Inside the bent post of a sealing machine, the drive passes from one chain to the next at the bend. We need the idler that links them, 300 a year.

Both chains are 04C (6.35 mm pitch, 3.1 mm between inner plates, plates 6 mm high) and run 1:1 on 15 teeth. Their middle planes are 34 mm apart. One pulls down, the other up and 20° to the rear, each with up to 393 N. The torque passed on is 6 N m at most, at 122 rpm.

The idler turns on a fixed 12 mm stud with two 12 x 21 x 5 mm ball bearings. Stud shoulder and circlip hold them 36.8 mm apart over their outer faces, 1.4 mm outside each chain's middle plane. A 14.6 mm spacer lies between the inner rings.

It can only be put in through a 34 mm hole in the post's side. Grease is monthly.

Two sprockets on a common shaft would need keys and a turning shaft. As this one only hands torque from chain to chain, I make both rings of teeth and the hub in one piece. It is turned and bored from C45 bar, the teeth are milled, and it is blackened.

The rings are 33 mm over the tips, so they pass the 34 mm hole. They are 2.8 mm wide and flush with the ends of the 36.8 mm body. Between them the body is 23 mm, which clears the chain's plates by 0.4 mm.

The bearing seats are at the two ends, so each bearing lies almost under its chain. The opposite pulls try to tilt the piece with 393 N x 34 mm = 13 N m, and the wide spacing keeps that to about 420 N a bearing. The bore between is 18.5 mm: a shoulder for the outer rings, and clear of the spacer.

Beside the teeth the wall over a seat is only 1 mm. Under 6 N m it sees about 8 MPa in shear.

The part in CadQuery (millimetres):

```python
"""Knee sprocket."""

import math
import cadquery as cq

BEARINGS = {"6001": (12, 28, 8, 17.1), "6801": (12, 21, 5, 14.9)}  # bore, outside, width, over the inner ring
SEAT_6801 = 20.99
CHAIN_PITCH, TEETH = 6.35, 15
PITCH_R = CHAIN_PITCH / 2 / math.sin(math.pi / TEETH)
POST_CHAIN_X = -14
NECK_CHAIN_X = 20
SPROCKET_D, TOOTH_W, TOOTH_SEAT, TOOTH_FLANK, SEAT_ANGLE = 33, 2.8, 1.75, 8, 120  # ISO 606
HUB_D = 23
KNEE_X = (POST_CHAIN_X - TOOTH_W / 2, NECK_CHAIN_X + TOOTH_W / 2)
KNEE_BORE = 18.5


def tooth_gap(low):
    """The roller's seat and two flanks, about +x."""
    half = math.radians(SEAT_ANGLE / 2)
    centre = cq.Vector(PITCH_R, 0)
    outward = cq.Vector(-math.cos(half), math.sin(half))
    along = cq.Vector(math.sin(half), math.cos(half))
    foot = centre + outward * TOOTH_SEAT

    def flank(degrees):
        a = math.radians(degrees)
        return foot + (outward * (1 - math.cos(a)) + along * math.sin(a)) * TOOTH_FLANK

    middle, tip = flank(15), flank(30)
    return (
        cq.Workplane("XY", origin=(0, 0, low))
        .moveTo(tip.x, -tip.y)
        .threePointArc((middle.x, -middle.y), (foot.x, -foot.y))
        .threePointArc((PITCH_R - TOOTH_SEAT, 0), (foot.x, foot.y))
        .threePointArc((middle.x, middle.y), (tip.x, tip.y))
        .close()
        .extrude(TOOTH_W)
    )


def tooth_ring(z=0):
    """Fifteen teeth for 04C chain, with a gap on +x."""
    low = z - TOOTH_W / 2
    gap = tooth_gap(low)
    ring = cq.Workplane("XY", origin=(0, 0, low)).circle(SPROCKET_D / 2).extrude(TOOTH_W)
    for k in range(TEETH):
        ring = ring.cut(gap.rotate((0, 0, 0), (0, 0, 1), k * 360 / TEETH))
    return ring


(left, right), seat, wide, bore = KNEE_X, SEAT_6801 / 2, BEARINGS["6801"][2], KNEE_BORE / 2

# housing seats 6801
housing = (
    cq.Workplane("XZ")
    .polyline([
        (0, left), (seat, left), (seat, left + wide), (bore, left + wide),
        (bore, right - wide), (seat, right - wide), (seat, right), (0, right),
    ])
    .close()
    .revolve(360, (0, 0), (0, 1))
)

result = (
    cq.Workplane("XY", origin=(0, 0, left))
    .circle(HUB_D / 2)
    .extrude(right - left)
    .union(tooth_ring(POST_CHAIN_X))
    .union(tooth_ring(NECK_CHAIN_X))
    .cut(housing)
)
```
